This is the airframe of a 73 g ducted quadcopter, 10,000 a year, flown indoors into walls. Measure from the middle of the rotors, y forward, z up from the ground. Motors sit at (±32, ±23), z 9.1, each with four M2 threads on a 9 mm circle, at 45° to the line to the middle; a 3.6 mm clip and shaft end hang 1.7 mm below. The 40 mm propellers sweep z 18 to 21.7.

A battery 18 wide, 65 long and 11 high hangs with its top at z 12.6 and nose at y 38.5. It is strapped from below and pushes with 23 N in a knock. A motor may be pressed down with 4 N. Four rubber mounts, 2.9 mm bore, stand at z 18.7, 18 mm ahead, behind and beside (0, -1.5); a board rests above them at z 24. The canopy seats at z 20, at (±22.9, 0) and (±8.5, 40.7), with 2.4 mm spigots 0.8 mm long. Screws of 1.4 mm hold it from below, and the board from above.

In the canopy a camera tilts about y 29.3, z 28. At its lowest, 5° above level, its 12.8 mm lens head, which begins 8.3 mm ahead of the pivot, must rest on the frame. At the tail a power plug lies at z 12.2. Its two solder cups, 5 mm apart and 2.7 mm thick with their sleeves, are tied up against the frame at y -31.7, and the supply leads run forward from them to the boards. The same tie holds the receiver on top of the frame, at z 18.5.

The frame must flex on impact and carry everything, so it is one polypropylene injection moulding. It draws in a straight pull without slides, with draft on the rings, posts and battery stops.

Each ring has a 42 mm bore, 1 mm clear of the blades, and a 1.2 mm wall. Outboard it rises to z 22.5, 0.8 mm above the blades; inboard it stops at z 20 to save mass. Three forked struts carry each 2 mm thick motor pad. Its 4.2 mm centre hole takes the clip, and the shaft's end stays 0.3 mm inside.

Two rails bear on the battery's top, between a front stop and a rear yoke 65.8 mm apart. The 23 N knock would bring the 1.4 mm front stop to about 32 MPa at its root, near yield, so gussets back it. The yoke's legs deepen from 1.6 mm at the foot to 2.7 mm at the root.

Four posts with 2.9 mm spigots take the rubber mounts. They end at z 24, so the upper board clamps on plastic and the rubber is squeezed only by a set amount.

The model, in FreeCAD:

```python
"""Frame."""

import math

import FreeCAD as App
import Part
from FreeCAD import Vector

DRAFT = 1
LEAN = math.tan(math.radians(DRAFT))
UP = Vector(0, 0, 1)
MOTOR_X, MOTOR_Y = 32, 23
INBOARD = 180 + math.degrees(math.atan2(MOTOR_Y, MOTOR_X))  # from the front right motor to the middle
RING_R, RING_WALL = 21, 1.2
RING_Z, RING_TOP, GUARD_TOP = 15.5, 20, 22.5
RING_RAMP = (-19, -7)  # y from the motor, over which the outer wall rises to the guard
GUARD_FROM, GUARD_TO, GUARD_FLARE, GUARD_KNEE = -55, 133, 0.7, 19.3
BUMPER = [(22, 10.5), (22.6, 10.5), (23.6, 14), (23.6, 16.5), (22.6, 28), (22, 28)]  # (radius, angle)
PAD_Z, PAD_T, PAD_D, PAD_BORE, PAD_HOLE = 7.1, 2, 13.6, 4.2, 2.2
STRUT_UNDER = [(7, PAD_Z), (15, 8.2), (18.2, 10), (20.8, 13.6)]
STRUT_OVER = [(7, PAD_Z + PAD_T), (14.5, 9.9), (17.3, 11.4), (19.7, 14.6)]
STEM_W, ARM_W, FORK_R, KNEE_R, FORK_ANGLE, STRUT_BLEND = 2.8, 2.2, 14.5, 17.9, 18.8, 1.8
FLARE_R, FLARE = 20.4, 1.5  # the arms widen into the ring
BAR_H, DECK_T, RIB_T, CROSS_W = 3, 1.2, 1.4, 4
BRIDGES, BRIDGE_W, BRIDGE_BLEND = (30.2, 42.3), 2.1, 0.8
LINK_W = 0.9
WING_SEAT = (21, 25.2)
NOSE_WEB = [(18, 39.3), (14.6, 39.5), (11.9, 42.1), (11.2, 43.6), (10, 43.8), (6.6, 42.6), (5.4, 42), (0, 42), (0, 36.5), (8.6, 36.5), (10.7, 35.4), (11.6, 33.7), (11.4, 30), (12.5, 30)]
WEB_PANEL, WEB_PANEL_DEPTH = [(11.1, 41.2), (14.9, 37.9), (12.5, 34.4), (11.1, 36.2)], 0.4
WEB_MARK, MARK_D, MARK_DEPTH = (12.7, 37.2), 2.8, 0.1  # ejector pins' marks
WEB_T, NOSE_BOSS_D = 2, 4.6
TAIL_BAR, TAIL_BAR_W, TAIL_BLEND = [(16, -37.4), (7.7, -42.1), (4.6, -39), (0, -39)], 1.8, 1.2
TAIL_RAIL_X, TAIL_RAIL_T, TAIL_RIB_Y = 4.8, 1.6, -25.5
CANOPY_SCREWS = [(22.9, 0), (8.5, 40.7)]
SCREW_PILOT = 1.1
SCREW_CLEAR = 1.6
SCREW_WELL = 3.1
SCREW_WELL_H = 2
PILOT_D, PILOT_H, PILOT_TAPER, PILOT_PLAY = 2.4, 0.8, 0.15, 0.2  # spigots round the canopy's screws
BATTERY = (18, 65, 11)
BATTERY_FRONT, END_PLAY, SIDE_PLAY, HEADROOM = 38.5, 0.8, 0.5, 0.5
STRAP_T = 0.8
RAIL_X, RAIL_T, CHEEK_Z, LEAD_IN = 6.9, 2, 9.6, 0.6
STOP_W, STOP_Z, GUSSET_X, GUSSET_T, GUSSET_L = 12, 8.5, 4.6, 1.2, 3.4
YOKE_LEG, YOKE_BAR_H, YOKE_GUSSET = (2.7, 1.6), 2.6, (1.6, 2.1)  # the rear stop; legs at root and foot
STACK_Y = -1.5
BOARD_PITCH = 25.5
POST_D, POST_TOP, SPIGOT_D, POST_HOLE_H = 4.6, 18.7, 2.9, 4.6
VTX_Z = 24
PIVOT_Y, PIVOT_Z = 29.3, 28
TILT_MIN = 5
LENS_D = 12.8
LENS_BACK = 8.3
MOTOR_Z = PAD_Z + PAD_T
MOUNT_PCD = 9
XT30_PITCH = 5
XT30_Z = 12.2
CUP_SLEEVE_D = 2.7
ANVIL_Y = -31.7


def polar(radius, angle):
    return radius * math.cos(math.radians(angle)), radius * math.sin(math.radians(angle))


def beside(path, distance):
    """The points of a path, moved to its left, with mitred corners."""
    ways = [(Vector(*b) - Vector(*a)).normalize() for a, b in zip(path, path[1:])]
    moved = []
    for point, before, after in zip(path, [ways[0], *ways], [*ways, ways[-1]]):
        way = (before + after).normalize()
        moved.append(Vector(*point) + Vector(-way.y, way.x, 0) * (distance / way.dot(after)))
    return moved


def rounded(points, radius, chosen=lambda point: True):
    """The corners of a polygon, the chosen ones as arcs through three points."""
    points = [Vector(*p) for p in points]
    pieces = []
    for before, corner, after in zip(points[-1:] + points[:-1], points, points[1:] + points[:1]):
        if not chosen(corner):
            pieces.append(corner)
            continue
        a, b = (before - corner).normalize(), (after - corner).normalize()
        half = a.getAngle(b) / 2
        reach = radius / math.tan(half)
        middle = corner + (a + b).normalize() * (radius / math.sin(half) - radius)
        pieces.append([corner + a * reach, middle, corner + b * reach])
    return pieces


def run_in(start, way, centre, radius, blend):
    """The arc that blends a line into a circle, on the line's left, or on its right if negative."""
    side = Vector(-way.y, way.x, 0) * blend
    offset = start + side - centre
    along_way = offset.dot(way)
    travel = -along_way - math.sqrt(along_way ** 2 - offset.dot(offset) + (radius + abs(blend)) ** 2)
    middle = start + side + way * travel
    to_line = side * (-1 / abs(blend))
    to_circle = (centre - middle).normalize()
    return [middle + d * abs(blend) for d in (to_line, (to_line + to_circle).normalize(), to_circle)]


def wire_of(pieces, place=App.Placement()):
    """A closed outline on a plane, from corners and arcs through three points."""
    pieces = [p if isinstance(p, list) else [Vector(*p)] for p in pieces]
    edges = []
    for piece, following in zip(pieces, pieces[1:] + pieces[:1]):
        if len(piece) == 3:
            edges.append(Part.Arc(*piece).toShape())
        if piece[-1].distanceToPoint(following[0]) > 1e-6:
            edges.append(Part.LineSegment(piece[-1], following[0]).toShape())
    wire = Part.Wire(edges)
    wire.Placement = place
    return wire


def face_of(pieces, place=App.Placement()):
    return Part.Face(wire_of(pieces, place))


def level(z):
    return App.Placement(Vector(0, 0, z), App.Rotation())


def across(y):
    """The plane of x and z at y."""
    return App.Placement(Vector(0, y, 0), App.Rotation(Vector(1, 0, 0), 90))


def along(x):
    """The plane of y and z at x."""
    return App.Placement(Vector(x, 0, 0), App.Rotation(Vector(1, 1, 1), 120))


def turned(angle):
    """The plane of radius and z at an angle about the z axis."""
    return App.Placement(Vector(), App.Rotation(UP, angle)) * across(0)


def block(x, y, z, width, length, height):
    """A box that stands on z, centred on x and y."""
    return Part.makeBox(width, length, height, Vector(x - width / 2, y - length / 2, z))


def rectangle(x, y, z, width, length):
    w, l = width / 2, length / 2
    return wire_of([(x - w, y - l), (x + w, y - l), (x + w, y + l), (x - w, y + l)], level(z))


def tapered(x, y, z, width, length, height):
    """A drafted block that narrows away from z."""
    inset = 2 * LEAN * abs(height)
    return Part.makeLoft([rectangle(x, y, z, width, length), rectangle(x, y, z + height, width - inset, length - inset)], True, True)


def mirrored(shape):
    """The shape on the other side of the middle."""
    return shape.mirror(Vector(), Vector(1, 0, 0))


POST_R = BOARD_PITCH / math.sqrt(2)
POSTS = [(x, y + STACK_Y) for x, y in (polar(POST_R, a) for a in (0, 90, 180, 270))]
RINGS = [(sx * MOTOR_X, sy * MOTOR_Y) for sx in (1, -1) for sy in (1, -1)]
BATTERY_Z = 2 * STRAP_T
BATTERY_TOP, BATTERY_REAR = BATTERY_Z + BATTERY[2], BATTERY_FRONT - BATTERY[1]
DECK_TOP = RING_Z + DECK_T


def strut_plan(z):
    """The motor pad and its three forked struts, narrowing upward."""
    inset = 0.6 * LEAN * (z - PAD_Z)
    stem, arm, pad = STEM_W / 2 - inset, ARM_W / 2 - inset, PAD_D / 2 - inset
    path = [(FORK_R, 0), polar(KNEE_R, FORK_ANGLE), polar(FLARE_R, FORK_ANGLE), polar(RING_R + RING_WALL, FORK_ANGLE)]
    inside, outside = beside(path, -arm), beside(path, arm)
    way = (Vector(*path[1]) - Vector(*path[0])).normalize()
    crotch = Vector(FORK_R + arm / way.y, 0, 0)
    armpit = Vector(FORK_R + (stem * way.x - arm) / way.y, stem, 0)
    half = [Vector(0, stem, 0), armpit, outside[1], outside[2], beside(path, arm + FLARE)[3], beside(path, -arm - FLARE)[3], inside[2], inside[1]]
    outline = [*(Vector(p.x, -p.y, 0) for p in half), crotch, *reversed(half)]
    corners = rounded(outline, STRUT_BLEND, lambda p: PAD_D / 3 < p.Length < RING_R)[1:-1]
    root = run_in(armpit, Vector(-1, 0, 0), Vector(), pad, -STRUT_BLEND)
    root_angle = math.degrees(math.atan2(root[2].y, root[2].x))
    rim = [root[2], Vector(*polar(pad, 60)), Vector(*polar(pad, 120 - root_angle))]
    strut = [[Vector(p.x, -p.y, 0) for p in reversed(root)], *corners, root, rim]
    pieces = []
    for i in range(3):
        turn = App.Rotation(UP, INBOARD + 120 * i)
        for piece in strut:
            pieces.append([turn.multVec(p) for p in piece] if isinstance(piece, list) else turn.multVec(piece))
    return wire_of(pieces, level(z))


def above_ramp():
    """What the guard loses where it runs down toward the bridge."""
    rise = (GUARD_TOP - RING_TOP) / (RING_RAMP[1] - RING_RAMP[0])
    line = [(-26, RING_TOP), (RING_RAMP[0], RING_TOP), (0, RING_TOP - rise * RING_RAMP[0]), (-26, GUARD_TOP + 3)]
    return face_of(line, along(0)).extrude(Vector(30, 0, 0))


def duct():
    """The front right ring with its guard, struts and motor pad, about the motor's axis."""
    outer, depth = RING_R + RING_WALL, RING_TOP - RING_Z
    struts = Part.makeLoft([strut_plan(PAD_Z - 1), strut_plan(RING_TOP)], True, True)
    bowl = [(0, PAD_Z), *STRUT_UNDER, (outer - 0.3, RING_Z), (outer - 0.6, RING_Z + 2), *reversed(STRUT_OVER), (0, MOTOR_Z)]
    struts = struts.common(face_of(bowl, across(0)).revolve(Vector(), UP, 360))

    wall = [(RING_R, RING_Z), (outer, RING_Z), (outer - LEAN * depth, RING_TOP), (RING_R + LEAN * depth, RING_TOP)]
    ring = face_of(wall, turned(GUARD_TO)).revolve(Vector(), UP, 360 - GUARD_TO + GUARD_FROM)
    # Deeper, flared guard round the outside
    knee = RING_R + LEAN * (GUARD_KNEE - RING_Z)
    guard = [(RING_R, RING_Z), (outer, RING_Z), (knee + RING_WALL, GUARD_KNEE), (outer + GUARD_FLARE, GUARD_TOP),
             (RING_R + GUARD_FLARE / 2, GUARD_TOP), (knee, GUARD_KNEE)]
    guard = rounded(guard, 0.4, lambda p: p.y > GUARD_TOP - 0.01)
    guard = face_of(guard, turned(GUARD_FROM)).revolve(Vector(), UP, GUARD_TO - GUARD_FROM)
    part = ring.fuse(guard).removeSplitter().cut(above_ramp())
    bumper = Part.makeLoft([
        wire_of([polar(21.7 + (r - 22) / 5, a) for r, a in BUMPER], level(RING_Z + 1.5)),
        *(wire_of([polar(r - trim * (r > 22), a) for r, a in BUMPER], level(z)) for z, trim in ((GUARD_TOP - 0.5, 0), (GUARD_TOP + 0.1, 0.1))),
    ], True, True)
    part = part.fuse(bumper).fuse(struts).removeSplitter()
    holes = [Part.makeCylinder(PAD_BORE / 2, PAD_T, Vector(0, 0, PAD_Z))]
    for i in range(4):
        x, y = polar(MOUNT_PCD / 2, INBOARD + 45 + 90 * i)
        holes.append(Part.makeCylinder(PAD_HOLE / 2, PAD_T, Vector(x, y, PAD_Z)))
    return part.cut(holes)


def blended(right, left, way, ring, radius):
    """The end of a bar's outline, with blends where it runs into a ring."""
    sunk = RING_R + RING_WALL - 0.15
    right = run_in(right, way, ring, sunk, -radius)
    left = run_in(left, way, ring, sunk, radius)
    return [right, right[2] + way, left[2] + way, left[::-1]]


def bridge_plan(x, rise):
    half = BRIDGE_W / 2 - LEAN * rise
    low, high = Vector(x - half, 0, 0), Vector(x + half, 0, 0)
    return wire_of([
        *blended(high, low, Vector(0, 1, 0), Vector(MOTOR_X, MOTOR_Y, 0), BRIDGE_BLEND),
        *blended(low, high, Vector(0, -1, 0), Vector(MOTOR_X, -MOTOR_Y, 0), BRIDGE_BLEND),
    ], level(RING_Z + rise))


def yoke_side():
    """The rear stop seen from the side, as (y, z)."""
    face = BATTERY_REAR - END_PLAY
    root, foot = YOKE_LEG
    lean = LEAN * (RING_Z - STOP_Z)
    return [(face + lean, RING_Z), (face + lean - root, RING_Z), (face - foot, STOP_Z), (face, STOP_Z)]


def lens_rest_z():
    """The lens lies on the nose at its lowest tilt."""
    return PIVOT_Z + LENS_BACK * math.sin(math.radians(TILT_MIN)) - LENS_D / 2 * math.cos(math.radians(TILT_MIN))


def make_middle(front, rear):
    # Right half: bridges, the link to the wing seat, side deck, nose web and tail bar
    half = [Part.makeLoft([bridge_plan(x, rise) for rise in (0, RING_TOP - RING_Z - 0.3)], True, True) for x in BRIDGES]
    half.append(tapered(sum(WING_SEAT) / 2, 0, RING_Z, WING_SEAT[1] - WING_SEAT[0], 12, RING_TOP - RING_Z))
    half.append(block((WING_SEAT[1] + BRIDGES[0]) / 2, 0, RING_Z, BRIDGES[0] - WING_SEAT[1] + 1, LINK_W, DECK_T))
    half.append(block(POST_R + 1.5, 0, RING_Z, 3.6, 15, DECK_T))
    web = face_of(NOSE_WEB, level(RING_Z)).extrude(UP * WEB_T)
    web = web.cut(face_of(rounded(WEB_PANEL, 0.4), level(RING_Z + WEB_T)).extrude(UP * -WEB_PANEL_DEPTH))
    mark_h = WEB_PANEL_DEPTH + MARK_DEPTH
    half.append(web.cut(Part.makeCylinder(MARK_D / 2 - 0.2, mark_h, Vector(*WEB_MARK, RING_Z + WEB_T - mark_h))))
    lower, upper = beside(TAIL_BAR, TAIL_BAR_W / 2), beside(TAIL_BAR, -TAIL_BAR_W / 2)
    way = (lower[0] - lower[1]).normalize()
    tail = [*blended(lower[1], upper[1], way, Vector(MOTOR_X, -MOTOR_Y, 0), TAIL_BLEND), *upper[1:], *reversed(lower[1:])]
    half.append(face_of(tail, level(RING_Z)).extrude(UP * BAR_H))
    tail_y = TAIL_BAR[-1][1]
    half.append(Part.makeBox(TAIL_RAIL_T, rear - tail_y, BAR_H, Vector(TAIL_RAIL_X - TAIL_RAIL_T / 2, tail_y, RING_Z)))
    half.append(Part.makeCone(NOSE_BOSS_D / 2, NOSE_BOSS_D / 2 - 0.2, RING_TOP - RING_Z, Vector(*CANOPY_SCREWS[1], RING_Z)))
    right = half[0].fuse(half[1:]).removeSplitter()
    middle = right.fuse(mirrored(right)).removeSplitter()

    # Cross members under the front and rear posts
    members = [block(0, y, RING_Z, 26, CROSS_W, DECK_T) for y in (front, rear)]
    members += [block(0, y, RING_Z, 2 * TAIL_RAIL_X, RIB_T, BAR_H) for y in (TAIL_RIB_Y, ANVIL_Y)]
    middle = middle.fuse(members).removeSplitter()
    middle = middle.cut([Part.makeCylinder(RING_R + RING_WALL / 2, 80, Vector(x, y, -40)) for x, y in RINGS])

    revolve_post = [(0, RING_Z), (POST_D / 2, RING_Z), (POST_D / 2 - 0.1, POST_TOP), (SPIGOT_D / 2, POST_TOP), (SPIGOT_D / 2 - 0.6 * LEAN * (VTX_Z - POST_TOP), VTX_Z - 0.3), (SPIGOT_D / 2 - 0.2, VTX_Z), (0, VTX_Z)]
    post = face_of(revolve_post, across(0)).revolve(Vector(), UP, 360)
    uprights = [post.translated(Vector(x, y, 0)) for x, y in POSTS]
    uprights.append(tapered(0, PIVOT_Y + LENS_BACK + 0.7, RING_Z + WEB_T, 3, 1.6, lens_rest_z() - RING_Z - WEB_T))
    return middle.fuse(uprights).removeSplitter()


def make_cradle(front, rear):
    # Right half: a rail that the pack lies against, between two cross ribs
    left, right = RAIL_X - RAIL_T / 2, RAIL_X + RAIL_T / 2
    rail = [(left, BATTERY_TOP), (right, BATTERY_TOP), (right, DECK_TOP), (left, DECK_TOP)]
    rail = rounded(rail, 0.4, lambda p: p.y < BATTERY_TOP + 0.01)
    half = [face_of(rail, across(front)).extrude(Vector(0, rear - front, 0))]
    cheek = BATTERY[0] / 2 + SIDE_PLAY
    for y in (front, rear):
        half.append(Part.makeBox(cheek + RIB_T / 2, RIB_T, RING_Z - BATTERY_TOP - HEADROOM, Vector(0, y - RIB_T / 2, BATTERY_TOP + HEADROOM)))
        # Cheeks guide the pack's sides
        sections = []
        for z, inside in ((RING_Z, 0), (CHEEK_Z + 1, 0), (CHEEK_Z, LEAD_IN)):
            lean = 0.6 * LEAN * (RING_Z - z)
            sections.append(rectangle(cheek + (RIB_T + inside) / 2, y, z, RIB_T - inside - 2 * lean, CROSS_W - 2 * lean))
        half.append(Part.makeLoft(sections, True, True))
    # The front stop and its gussets take a head-on knock; a ledge bears on the pack's nose
    stop_y = BATTERY_FRONT + RIB_T / 2
    sections = []
    for drop, length in ((0, GUSSET_L), (RING_Z - STOP_Z - 0.5, RIB_T - 0.3)):
        length -= RIB_T / 2
        sections.append(rectangle(GUSSET_X, stop_y + length / 2, RING_Z - drop, GUSSET_T - 2 * LEAN * drop, length))
    half.append(Part.makeLoft(sections, True, True))
    half.append(Part.makeBox(RAIL_T, 2.6, RING_Z - BATTERY_TOP, Vector(GUSSET_X - RAIL_T / 2, stop_y - 2.6, BATTERY_TOP)))
    # The rear stop is a yoke under the tail rails; the supply leads pass through it
    window, lean = TAIL_RAIL_X - TAIL_RAIL_T / 2, 0.6 * LEAN * (RING_Z - STOP_Z)
    side = face_of(yoke_side(), along(0)).extrude(Vector(window + TAIL_RAIL_T, 0, 0))
    bar = STOP_Z + YOKE_BAR_H
    yoke = [(0, STOP_Z), (window + TAIL_RAIL_T - lean, STOP_Z), (window + TAIL_RAIL_T, RING_Z), (window, RING_Z), (window - lean, bar), (0, bar)]
    half.append(side.common(face_of(yoke, across(BATTERY_REAR + 10)).extrude(Vector(0, -20, 0))))
    stop = BATTERY_REAR - END_PLAY
    gusset = [(stop - 0.5, RING_Z), (stop + YOKE_GUSSET[0], RING_Z), (stop - 0.1, RING_Z - YOKE_GUSSET[1]), (stop - 0.5, RING_Z - YOKE_GUSSET[1])]
    half.append(face_of(gusset, along(TAIL_RAIL_X - GUSSET_T / 2)).extrude(Vector(GUSSET_T, 0, 0)))
    right = half[0].fuse(half[1:]).removeSplitter()
    cradle = right.fuse(mirrored(right)).removeSplitter()

    anvil_h = RING_Z - XT30_Z - CUP_SLEEVE_D / 2
    return cradle.fuse([
        tapered(0, stop_y, RING_Z, STOP_W, RIB_T, STOP_Z - RING_Z),
        block(0, ANVIL_Y, RING_Z - anvil_h, XT30_PITCH + 1, RIB_T, anvil_h),
    ]).removeSplitter()


def make_frame():
    front, rear = POSTS[1][1], POSTS[3][1]
    front_duct = duct()
    rear_duct = front_duct.mirror(Vector(), Vector(0, 1, 0))
    ducts = [
        front_duct.translated(Vector(MOTOR_X, MOTOR_Y, 0)),
        rear_duct.translated(Vector(MOTOR_X, -MOTOR_Y, 0)),
        mirrored(front_duct).translated(Vector(-MOTOR_X, MOTOR_Y, 0)),
        mirrored(rear_duct).translated(Vector(-MOTOR_X, -MOTOR_Y, 0)),
    ]
    part = make_middle(front, rear).fuse(ducts).removeSplitter()
    part = part.fuse(make_cradle(front, rear)).removeSplitter()

    part = part.cut([Part.makeCylinder(SCREW_PILOT / 2, POST_HOLE_H, Vector(x, y, VTX_Z - POST_HOLE_H)) for x, y in POSTS])
    for x, y in [(side * x, y) for x, y in CANOPY_SCREWS for side in (1, -1)]:
        part = part.cut(Part.makeCylinder(SCREW_CLEAR / 2, RING_TOP - RING_Z, Vector(x, y, RING_Z)))
        part = part.cut(Part.makeCylinder(SCREW_WELL / 2, SCREW_WELL_H, Vector(x, y, RING_Z)))
        pilot_r, pilot_h = (PILOT_D + PILOT_PLAY) / 2, PILOT_H + PILOT_PLAY
        part = part.cut(Part.makeCone(pilot_r - PILOT_TAPER, pilot_r, pilot_h, Vector(x, y, RING_TOP - pilot_h)))
    return part.removeSplitter()


result = make_frame()
Part.show(result)
```
